This shaft drives both rear wheels of a camera dolly. Positions are from the middle of the axle.

- Three ball bearings, 6.35 mm bore, centred at −110.7, +22.7 and +110.7 mm.
- A mitre gear from +8.5 to +15.5, slid on from the + end. Its D-bore is 6.35 mm, with the flat 2.385 mm from the axis. It must not go past +8.5.
- Wheel adapters, 6.35 mm bore, from 113.4 to 128 mm on each side, with set screws at ±118.
- Collars with set screws at −101.4, +31.9 and +101.4.
- Torque: 3.8 N·m rated at the gear, 5.7 N·m peak.
- Load: up to 95 N on one wheel, at ±135.
- 200 a year.

All the bores are 6.35 mm, so I use one straight diameter of 6.33 mm that slips through everything. It is cold-drawn 303 bar, faced and chamfered at the ends and ground. The length of 254 mm ends 1 mm short of the bottom of each adapter.

Two flats, 2.375 mm from the axis, do the keying. The long one runs from +8.5 to the + end. The gear slides along it and stops where it ends, and the same flat takes the screws at +31.9, +101.4 and +118. The short one covers the last 32 mm at the other end.

The wheel load bends the shaft most in the end bearing, with the flat there: 95 × 24.3/20.6 = 112 MPa. At peak torque the gear's teeth, at a mean radius of 10.4 mm, push with 5700/10.4 = 550 N, and the bending beside the middle bearing comes to about 3.4 N·m, or 165 MPa. If one wheel takes all that torque, the shear is at most 16 × 5700/(π × 5.54³) = 171 MPa, reckoned on the largest circle within the flatted section. Together that is √(165² + 3 × 171²) = 339 MPa, about four fifths of the cold-drawn steel's yield of some 415 MPa. It holds, but annealed 303, at about 240 MPa, would not.

CAD program (build123d, mm):

```python
"""Rear shaft."""

from functools import cache
from build123d import *

EDGE = 0.3  # lead-in chamfer
SHAFT_D = 6.35
REAR_SHAFT_L = 254
END_FLAT_L = 32
DRIVE_FLAT = SHAFT_D / 2 - 0.8
SLIP = 0.02
MITRE_TOE = 8.5
CORNER = (Align.MIN, Align.MIN, Align.MIN)
CUT = Mode.SUBTRACT


def outline(points, plane=Plane.XZ):
    with BuildSketch(plane) as sketch:
        with BuildLine():
            Polyline(*points, close=True)
        make_face()
    return sketch.sketch


def slab(x, y, z, mode=Mode.ADD):
    """A block between the given limits."""
    with Locations((min(x), min(y), min(z))):
        Box(abs(x[1] - x[0]), abs(y[1] - y[0]), abs(z[1] - z[0]), align=CORNER, mode=mode)


def rod_profile(d, z0, z1, edge=EDGE):
    return [(0, z0), (d / 2 - edge, z0), (d / 2, z0 + edge), (d / 2, z1 - edge), (d / 2 - edge, z1), (0, z1)]


REAR_FLATS = [(0, END_FLAT_L), (REAR_SHAFT_L / 2 + MITRE_TOE, REAR_SHAFT_L)]


@cache
def make_rear_shaft():
    """Cold-drawn bar; the mitre gear's D-bore slides along the long flat up to its end.
    z runs along the shaft from its - end, so the middle of the axle is at z = 127."""
    with BuildPart() as part:
        revolve(outline(rod_profile(SHAFT_D - SLIP, 0, REAR_SHAFT_L)), Axis.Z)
        for span in REAR_FLATS:
            slab((DRIVE_FLAT, SHAFT_D), (-SHAFT_D, SHAFT_D), span, CUT)
    return part.part


result = make_rear_shaft()
```
